Two identical discs form the slow stage of a precision reducer. Sizes are from the disc's centre.

1. Around it stand 52 rollers of 4 mm on a 142 mm circle. It must creep back inside them by one fifty-second of a turn for each turn of the cranks in their carrier.
2. Two cranks at X = ±48 drive it round an orbit of 1 mm radius, through needle cages of 23 x 32 x 10 without rings.
3. Four posts of that carrier pass through it and turn with it: radii 34.5 to 55, 9.5 mm off the Y axis, 23.5 off the X axis, corners 6 mm.
4. Both discs share 20 mm of width, half a turn apart. A 47.5 mm press tool must pass through both.
5. Each carries 736 N m at an emergency stop; a cage then brings 15 kN.
6. Backlash must be close to nil. We have no form grinder.
7. 6,000 a year.

One lobe fewer than the rollers gives the creep, so the rim has 51 lobes: a shortened epicycloid offset by the roller's radius. Clearance is 0.002 mm on the flanks, where backlash arises, and 0.025 at the tips. The roots touch no roller and are relieved for the grinding wheel.

Needles run directly in the 32 mm bores, which calls for a hard surface on a tough core: 16MnCr5, carburised to 60 HRC. A forged ring is turned and milled, then hardened. The bores are ground, and the lobes are ground stroke by stroke from them.

The windows stand 1.5 mm off the posts, so 0.5 mm remains at full orbit. The 50 mm centre bores, shifted 1 mm in opposite directions, leave 48 mm for the press tool. At 9.9 mm thick, the pair has 0.2 mm of side play. Two 6.6 mm holes hold the disc for cutting, and a 3 mm hole marks its timing.

CAD program (CadQuery, mm):

```python
"""Cycloid disc."""

from math import cos, hypot, pi, radians, sin, sqrt
import cadquery as cq

EDGE = 0.5
CASE_D = 181
PINS = 52
PIN_CIRCLE = 142
PIN_D = 4
LOBES = PINS - 1
THROW = 1
LOBE_SHIFT, LOBE_OFFSET = 0.075, 0.05  # off the generating radius and off the pin's: 0.025 at the tips, 0.002 on the flanks
FLANK_FROM, FLANK_ARCS = 42, 9  # the phase at which a flank turns from hollow to round; below it, it runs straight into the root
ROOT_R, ROOT_D = 1.85, 135.64  # the roots are relieved for the grinding wheel, and touch no pin
DISC_T, DISC_BORE = 9.9, 50  # the bores of the two discs leave 48 clear, for the press tool
WINDOW_IN, WINDOW_OUT, WINDOW_X, WINDOW_Y, WINDOW_R = 33, 56.5, 8, 22, 7.5  # radii, the two straight sides, corners
JIG_D, JIG_R, MARK_D, MARK_R = 6.6, 45, 3, 62  # two holes that hold a disc for cutting, and the timing hole under a root
CRANKS = 2
MODULE = 1
SUN_TEETH = 57
PLANET_TEETH = 39
CRANK_R = MODULE * (SUN_TEETH + PLANET_TEETH) / 2
NEEDLE_BORE = 32


def polar(r, angle):
    return r * cos(radians(angle)), r * sin(radians(angle))


def turned_by(spot, angle):
    (x, y), (c, s) = spot, polar(1, angle)
    return x * c - y * s, x * s + y * c


def around(circle, count, start=0):
    return [polar(circle / 2, start + k * 360 / count) for k in range(count)]


CRANK_SPOTS = around(2 * CRANK_R, CRANKS)
JIG_SPOTS, MARK_SPOT = around(2 * JIG_R, 2, 90), (0, MARK_R)


def lobe_point(phase, stock=0.0):
    """The disc's outline: a shortened epicycloid, offset by the pin. Phase 0 is the root on +Y, 180 the next tip, 360 the next root."""
    t, r = radians(phase / LOBES), PIN_CIRCLE / 2 - LOBE_SHIFT
    x, y = r * cos(t) - THROW * cos(PINS * t), r * sin(t) - THROW * sin(PINS * t)
    nx, ny = r * cos(t) - THROW * PINS * cos(PINS * t), r * sin(t) - THROW * PINS * sin(PINS * t)
    share = (PIN_D / 2 - LOBE_OFFSET - stock) / hypot(nx, ny)
    return -(y - share * ny), x - share * nx


def lobe_normal(phase):
    return tuple(b - a for a, b in zip(lobe_point(phase), lobe_point(phase, 1)))


def flank_foot():
    """Where the straight foot of the flank meets the root's radius."""
    (x, y), (nx, ny) = lobe_point(FLANK_FROM), lobe_normal(FLANK_FROM)
    rise = ROOT_D / 2 + ROOT_R - y
    run = -x * ny - rise * nx - sqrt(ROOT_R ** 2 - (rise * ny - x * nx) ** 2)
    return x + run * ny, y - run * nx


def lobe_outline():
    """One root and one lobe, anticlockwise, as arcs through three points and lines between two."""
    phases = [180 - (180 - FLANK_FROM) * sin(pi / 2 * (1 - k / FLANK_ARCS)) for k in range(2 * FLANK_ARCS + 1)]
    points, (x, y) = [lobe_point(phase) for phase in phases], flank_foot()
    return [[(-x, y), (0, ROOT_D / 2), (x, y)], [(x, y), points[0]],
            *[points[k:k + 3] for k in range(0, 2 * FLANK_ARCS, 2)], [points[-1], turned_by((-x, y), 360 / LOBES)]]


def windows():
    """The four windows of a disc."""
    return (
        cq.Workplane("XY")
        .circle(WINDOW_OUT)
        .circle(WINDOW_IN)
        .extrude(DISC_T, both=True)
        .cut(cq.Workplane("XY").box(2 * WINDOW_X, CASE_D, 3 * DISC_T))
        .cut(cq.Workplane("XY").box(CASE_D, 2 * WINDOW_Y, 3 * DISC_T))
        .edges("|Z")
        .fillet(WINDOW_R)
    )


lobe = lobe_outline()
outline = cq.Workplane("XY", origin=(0, 0, -DISC_T / 2)).moveTo(*lobe[0][0])
for k in range(LOBES):
    for points in lobe:
        spots = [turned_by(point, k * 360 / LOBES) for point in points[1:]]
        outline = outline.threePointArc(*spots) if len(spots) == 2 else outline.lineTo(*spots[0])

disc = (
    outline.close()
    .extrude(DISC_T)
    .cut(windows())
    .faces(">Z")
    .workplane(origin=(0, 0, 0))
    .hole(DISC_BORE)
    .pushPoints(JIG_SPOTS)
    .hole(JIG_D)
    .pushPoints([MARK_SPOT])
    .hole(MARK_D)
    .pushPoints(CRANK_SPOTS)
    .hole(NEEDLE_BORE)
    .edges("%CIRCLE")
    .filter(lambda e: abs(e.radius() - NEEDLE_BORE / 2) < 1e-6)
    .chamfer(EDGE)
)

result = disc
```
